A lift screw stands on a pair of 47 mm angular-contact bearings in a round housing, and this part closes the housing and clamps their outer rings. The datum is the housing's top face, 82 mm across. The rings lie 10 mm below it in a 47 mm bore, and the inner rings measure 30 mm outside. Four M5 screws come up through the housing on a 68 mm circle and reach 5 mm above the datum. A gear turns with the screw: its 36 mm hub passes through the part, and its toothed rim, 76 mm across, begins 8 mm above the datum. When the vehicle is hoisted by its deck, the bearings push upward with up to 1.1 kN. Yearly need: 400.

Everything here is round and concentric, so spigot, flange and bore are turned from C45 bar in one chucking; then the part is parted off and faced.

The spigot is 46.9 mm across, which slides into the 47 mm bore, and 10.6 mm long to press on the outer rings. Its bore of 38 mm clears the turning hub by 1 mm all round. The ring between them, about 4.5 mm wide, touches only the outer bearing ring. Bearing widths run only under size, by up to 0.12 mm each, or 0.25 mm if made for pairing, so with a spigot of just 10 mm the flange could seat with the rings still up to 0.5 mm loose. At 10.6 mm the spigot always lands first; the flange then stands 0.1 to 0.6 mm off the housing, which leaves at least 4.4 mm of thread and 2.4 mm of air under the gear.

The flange matches the housing's 82 mm. Its thickness is a compromise: the gear's rim leaves 8 mm, and 5 mm keeps at least 2.4 mm of air. The screws come from below, so the flange itself is tapped M5 and no heads stand under the gear. A thread of 4.4 mm is short, but each screw carries only 1,100 / 4 = 275 N from hoisting. As the flange stands free between spigot and screws, these are tightened to only 3 N m, which spares it from bending and still gives each about 3 kN.

CAD program (FreeCAD, mm):

```python
"""Bearing cap. From the housing's top face, which the flange stands clear of; the spigot clamps the outer rings."""

import math
import FreeCAD as App
import Part
from FreeCAD import Vector

GEAR_HUB_D = 36
BEARING_D = 47
SHIM_T = 2
HOUSING_FLANGE = 82
HOUSING_T = 8
HOUSING_PCD = 68
CAP_T = 5
FLANGE_GAP = 0.6  # over bearings of full width; the narrowest pair leaves 0.1


def around(pcd, count, start=45):
    turns = [math.radians(start + 360 / count * k) for k in range(count)]
    return [(pcd / 2 * math.cos(a), pcd / 2 * math.sin(a)) for a in turns]


def half_section(*points):
    """Half section of a turned piece from (radius, z) corners; a third number chamfers that corner."""
    corners = [Vector(p[0], 0, p[1]) for p in points]
    outline = []
    for k, p in enumerate(points):
        if len(p) > 2:
            for neighbour in (corners[k - 1], corners[(k + 1) % len(corners)]):
                outline.append(corners[k] + (neighbour - corners[k]).normalize() * p[2])
        else:
            outline.append(corners[k])
    return Part.Face(Part.makePolygon(outline + outline[:1]))


r, bore, end, flange = BEARING_D / 2 - 0.05, GEAR_HUB_D / 2 + 1, -HOUSING_T - SHIM_T, HOUSING_FLANGE / 2
top = FLANGE_GAP + CAP_T
half = half_section((bore, end), (r, end, 0.5), (r, FLANGE_GAP), (flange, FLANGE_GAP), (flange, top, 0.5), (bore, top, 0.5))
cap = half.revolve(Vector(0, 0, 0), Vector(0, 0, 1), 360)
for x, y in around(HOUSING_PCD, 4):
    cap = cap.cut(Part.makeCylinder(5 / 2, top + 1, Vector(x, y, 0)))  # M5

result = cap
Part.show(result)
```
